A crimping die is held by a small rocking finger. The button you are designing frees it: pushed by a gloved thumb, it lifts the finger's tail; let go, it comes back by itself.

It slides in a blind 8 mm hole. Measure along the hole from the middle of the finger: the outer face of the housing is at 12 mm, the hole's floor 11.3 mm the other way. The finger is 5 mm thick and crosses the hole, its edge resting 1.6 mm from the hole's axis under a light spring. It must be lifted at least 2 mm. Push no harder than 25 N.

The finger is fitted after the button and should keep it from falling out. Rain and grit get in. 800 a year.

One turned piece can be cam, stop and handle at once. The finger lies in a waist 3.2 mm across, and next to it a cone rises to the full 7.8 mm over 3 mm of length. The button travels 2.8 mm before it meets the hole's floor, which lifts the finger 2.8 × 2.3 / 3 = 2.1 mm. The finger is then still on the cone, so its spring pushes the button out again.

Behind the waist a 6 mm collar catches on the finger, so the button can't fall out and needs no clip. The head stands 4 mm proud of the housing, so 1.2 mm still shows when it is pushed home.

C45 bar, hardened to 45 HRC because the finger's edge slides on the cone.

CAD program (CadQuery, mm):

```python
"""Release button."""

import cadquery as cq

CHAMFER = 1
DIE_L = 68
BUTTON_D = 7.8
BUTTON_OUT = 4
WAIST_D = 3.2
WAIST_PLAY = 0.1
CONE_L = 3
COLLAR_L = 6
LATCH_Y = -22
FINGER_T = 5
BUTTON_FACE, BUTTON_BACK = DIE_L / 2 + LATCH_Y + BUTTON_OUT, -FINGER_T / 2 - COLLAR_L


def button_outside():
    """z = 0 is the middle of the finger, whose tail the cone lifts and the collar catches."""
    r, waist, side = BUTTON_D / 2, WAIST_D / 2, FINGER_T / 2
    return [(r - CHAMFER, BUTTON_FACE), (r, BUTTON_FACE - CHAMFER), (r, side + CONE_L), (waist, side), (waist, -side - WAIST_PLAY), (r, -side - WAIST_PLAY), (r, BUTTON_BACK)]


button = (
    cq.Workplane("XZ")
    .polyline([(0, BUTTON_FACE), *button_outside(), (0, BUTTON_BACK)])
    .close()
    .revolve(360, (0, 0), (0, 1))
)

result = button
```
